- Stops a lift shaft from turning while it slides 45 mm. Heights are measured from the shaft's centre line.
- Shaft: a seat 8 mm wide and 20 mm long with 2.5 mm corner radii, its floor at 6.5 mm. An M4 screw comes through the shaft and stands 8 mm above that floor.
- Rail: hardly any slack is allowed in its greased steel groove, 8.05 mm wide, with cheeks from 16 to 24 mm and a closed back at 24 mm. It is 63 mm long, and the piece must stay inside it over the whole travel.
- Torque 6 N m either way, at up to 50 mm/s, for 2 million strokes.
- Room air; 300 a year.

Sliding on greased steel for 2 million strokes calls for a bearing metal, so the key is phosphor bronze. Steel on steel would risk seizing.

The rail leaves 63 - 45 = 18 mm for its length, and I take 16. It is 17 mm high and ends at 23.5 mm, half a millimetre short of the groove's back. At a mean radius of 19.75 mm, 6 N m is 304 N. Spread over a flank of about 15 x 6.9 mm, that is 2.9 MPa, low enough for slow wear.

The width is 7.97 mm. That sits with 0.03 mm of play in the shaft and runs with 0.08 mm in the rail. Both flanks, the seat and the M4 thread are milled in one clamping, so the flanks stand square to the seat. The upright corners have 0.5 mm chamfers, which clear the radii in the shaft's seat.

The part in FreeCAD (millimetres):

```python
"""Guide key. z = 0 is its seat, 6.5 mm above the shaft's centre line."""

import FreeCAD as App
import Part
from FreeCAD import Vector

CLOSE = 0.03  # off the key's width, so that it sits close in the shaft's seat
LEAD = 0.5
EDGE = 0.3
KEY_W, KEY_LEN, KEY_SEAT, KEY_TOP = 8, 16, 6.5, 23.5
KEY_SCREW = 4
KEY_TAP = 10
PITCH = {2: 0.4, 2.5: 0.45, 3: 0.5, 4: 0.7, 5: 0.8, 8: 1.25}
CORE = {2: 1.6, 3: 2.5, 4: 3.3, 5: 4.2, 8: 6.8}


def drill_depth(size, tap_depth):
    """A blind tapped hole is drilled three pitches deeper than its thread."""
    return tap_depth + 3 * PITCH[size]


def tapped(size, depth):
    """The sizes of a blind tapped hole: the core drill, and the thread at its major diameter."""
    return CORE[size] / 2, drill_depth(size, depth), size / 2, depth


x, y = KEY_LEN / 2, (KEY_W - CLOSE) / 2
outline = Part.makePolygon([
    Vector(x, -y + LEAD, 0),
    Vector(x, y - LEAD, 0),
    Vector(x - LEAD, y, 0),
    Vector(-x + LEAD, y, 0),
    Vector(-x, y - LEAD, 0),
    Vector(-x, -y + LEAD, 0),
    Vector(-x + LEAD, -y, 0),
    Vector(x - LEAD, -y, 0),
    Vector(x, -y + LEAD, 0),
])
key = Part.Face(outline).extrude(Vector(0, 0, KEY_TOP - KEY_SEAT))
key = key.makeChamfer(EDGE, [e for e in key.Edges if e.BoundBox.ZLength < 0.01])

core_radius, core_depth, thread_radius, thread_depth = tapped(KEY_SCREW, KEY_TAP)
key = key.cut(Part.makeCylinder(core_radius, core_depth))
key = key.cut(Part.makeCylinder(thread_radius, thread_depth))

result = key
Part.show(result)
```
